- The installer turns this part to clamp and seal a cable in a solar connector, first by hand, then with a 14 mm open spanner at 3 N m.
- Datum: the housing flange, 18.8 mm in diameter, where the part stops. Distances in mm toward the cable.
- Housing thread: M14 x 1.5, from 0 to 10.
- A clamp ring, 12.0 across its base, stands on the thread's end at 10. Its twelve plastic fingers end at 19.0, where they are 11.1 across with a 0.3 rounded edge. At full travel they must be bent in about 1.5 a side, smoothly and evenly.
- Cable: 5.5 to 7.0 jacket, passing through.
- Room: 21 diameter, 25 long.
- Outdoors for 25 years at 1,000 V, flame-retardant; 2,000,000 a year.

A cone inside the nut turns screw travel into finger pressure. At 38° it closes the fingers 0.78 mm a side for each millimetre, so the last 2 mm or so gives the 1.5 mm needed. The cone starts 16 mm from the flange at 12.3 mm diameter and ends at 7.3 mm, which clears the largest jacket.

Flame-retardant PA6 is moulded around a threaded core that unscrews. Small notches in the rim let the mould hold the nut still meanwhile. The thread is 11 mm deep and covers the whole boss.

Outside, the barrel matches the flange at 18.8 mm. Twelve flutes, 0.7 mm deep, give fingers a hold. They start beyond a plain band at the rim and run out toward the cable end, so they draw straight from the mould. The last 3.6 mm is a hexagon, 14 mm across flats, for the spanner. Total length is 21.5 mm. Thread friction alone keeps it tight, and that needs a vibration test.

The part in CadQuery (millimetres):

```python
"""Gland nut."""

from math import cos, radians, tan
import cadquery as cq

DRAFT, BORE_DRAFT = 1, 0.55
TAPER = tan(radians(BORE_DRAFT))
BLEND, RIM_BLEND, LEAD_IN = 0.3, 0.2, 0.4
BODY_R = 9.4
THREAD_D = 14
NUT, BARREL, SHOULDER_R, HEX_AF, HEX_CORNER = 21.5, 17.9, 2, 14, 1.5
FLUTES, FLUTE_R, FLUTE_DEPTH, FLUTE_RAMP, BAND = 12, 2, 0.7, 35, 3.6
NOTCH_R, NOTCH_W, NOTCH_DEPTH = 8.8, 1.4, 0.5  # the mould holds the nut by these while its core unscrews
NUT_THREAD, NUT_BORE_R, CONE_Z, CONE_ANGLE, EXIT_R = 11, 6.15, 16, 38, 3.65


def turned(outline):
    """A solid of revolution through (r, z), closed to the axis at both ends."""
    points = [(0, outline[0][1]), *outline, (0, outline[-1][1])]
    return cq.Workplane("XZ").polyline(points).close().revolve(360, (0, 0, 0), (0, 1, 0))


def nut_bore():  # thread, cone and cable exit
    r, throat = THREAD_D / 2, CONE_Z + (NUT_BORE_R - EXIT_R) / tan(radians(CONE_ANGLE))
    return turned([(r + BLEND, 0), (r, BLEND), (r, NUT_THREAD),
                   (NUT_BORE_R + (CONE_Z - NUT_THREAD) * TAPER, NUT_THREAD + LEAD_IN), (NUT_BORE_R, CONE_Z),
                   (EXIT_R, throat), (EXIT_R - (NUT - throat) * TAPER, NUT)])


def ramp_z(x):
    """Height of the flute's sloping end at x from the flute's axis."""
    return BAND - (x + FLUTE_R - FLUTE_DEPTH) / tan(radians(FLUTE_RAMP))


side = 2 * FLUTE_R
above_ramp = (
    cq.Workplane("XZ")
    .polyline([(-side, ramp_z(-side)), (side, ramp_z(side)), (side, NUT + 1), (-side, NUT + 1)])
    .close()
    .extrude(side, both=True)
)
flute = turned([(FLUTE_R, 0), (FLUTE_R + NUT * TAPER, NUT)]).intersect(above_ramp)
flutes = (
    cq.Workplane("XY")
    .polarArray(BODY_R + FLUTE_R - FLUTE_DEPTH, 0, 360, FLUTES)
    .eachpoint(lambda loc: flute.val().moved(loc))
)
notches = (
    cq.Workplane("XY")
    .polarArray(NOTCH_R - NOTCH_W, 0, 360, FLUTES)
    .box(2 * NOTCH_W, NOTCH_W, NOTCH_DEPTH, centered=(True, True, False))
)

hexagon = (
    cq.Workplane("XY", origin=(0, 0, BARREL - 1))
    .polygon(6, HEX_AF / cos(radians(30)))
    .extrude(NUT - BARREL + 1, taper=DRAFT)
    .edges("not #Z").fillet(HEX_CORNER)
    .faces(">Z").edges().fillet(BLEND)
)
barrel = (
    turned([(BODY_R, 0), (BODY_R - BARREL * TAPER, BARREL)])
    .faces(">Z").edges().fillet(SHOULDER_R)
    .faces("<Z").edges().fillet(RIM_BLEND)
)
nut = hexagon.union(barrel).cut(flutes).cut(notches).cut(nut_bore())

result = nut
```
